- Purpose: catches the spring bolt that keeps a litter drawer shut in a moving machine.
- Datum: outer face of the chassis side plate (5 mm steel, welded frame), outward positive; heights from the bolt's axis.
- The bolt is 10 mm square, centred 43 out. It moves parallel to the plate and reaches 7 mm past the keeper's near face.
- The drawer slides outward. Its bolt has a bevel that must ride over the keeper as the drawer is pushed in.
- The slides' end stops set how far in the drawer goes, and a detent of 10 N holds it there.
- The drawer's opening in the side plate ends 0.5 short of the keeper's near face.
- A cover panel's inner face lies at 55.5.
- Load: a full drawer of 26 kg, with the pan and slides that move with it. A sideways jolt of 1 g puts 255 N on the bolt, outward.
- The welded frame and the runners scatter by a few millimetres in height.
- 200 a year.

The outward pull lies in the keeper's own plane, so a flat tab standing on the side plate takes it without a bend. It is 5 mm S235 like the plate, laser cut and welded on edge. The bead runs along the far face, as the opening leaves no room for one on the near face.

The tab tapers from 48 high at the weld to 28 at the tip. It ends at 55.2, just behind the panel. The bolt drops into a closed window 16 high, which leaves 3 mm above and below for scatter. Outward there is 1.5 mm, which the frame's scatter in depth needs. Inward there is 5 mm to spare; the slides' end stops halt a slammed drawer, not the keeper.

A gap of 0.5 mm would keep the shut drawer's play smaller, but it is too little. A welded frame can scatter by about 1 mm in depth too, and a drawer that stops 1 mm short would leave its bolt on the bar, 0.5 mm from dropping in. Only the detent's 10 N would then hold 26 kg. With the window's outer edge at 49.5, the bolt of such a drawer still drops in, with 0.5 mm to spare. The price is that a drawer has 1.5 mm of play and can rattle a little.

The bar outside the window is 5.7 wide. As a simple beam over 16 mm it sees 255 × 16 / 4 = 1,020 N mm, or about 38 MPa, far below the steel's 235. With 7 mm of reach, the bolt passes right through the 5 mm plate.

CAD program (CadQuery, mm):

```python
"""Latch keeper. x starts at its near face, y at the machine's middle plane and z at the floor.
Outward is -y: the side plate's outer face lies at y = -263, and the bolt's axis at z = 221."""

import cadquery as cq

HALF = 320
PANEL_T = 1.5
PANEL_Y = HALF - PANEL_T
PULL_AT = (-269, 221)
BOLT_SIZE = 10
BOLT_DEPTH = 14
PLATE_T = 5
FRAME_Y = 258
FRAME_OUT = FRAME_Y + PLATE_T

BOLT_WAY = (BOLT_DEPTH - HALF, PULL_AT[1])

y, z = BOLT_WAY
keeper = (
    cq.Workplane("YZ")
    .polyline([(-FRAME_OUT, z - 24), (-FRAME_OUT, z + 24), (0.3 - PANEL_Y, z + 14), (0.3 - PANEL_Y, z - 14)])
    .close()
    .extrude(PLATE_T)
    .edges("|X and <Y")
    .fillet(3)
)
bolt_hole = (
    cq.Workplane("YZ")
    .moveTo(y - BOLT_SIZE / 2 - 1.5, z - BOLT_SIZE / 2 - 3)  # 1.5 outside the bolt takes up the frame's scatter in depth
    .rect(1.5 * BOLT_SIZE + 1.5, BOLT_SIZE + 6, centered=False)
    .extrude(10, both=True)
    .edges("|X")
    .fillet(1)
)

result = keeper.cut(bolt_hole)
```
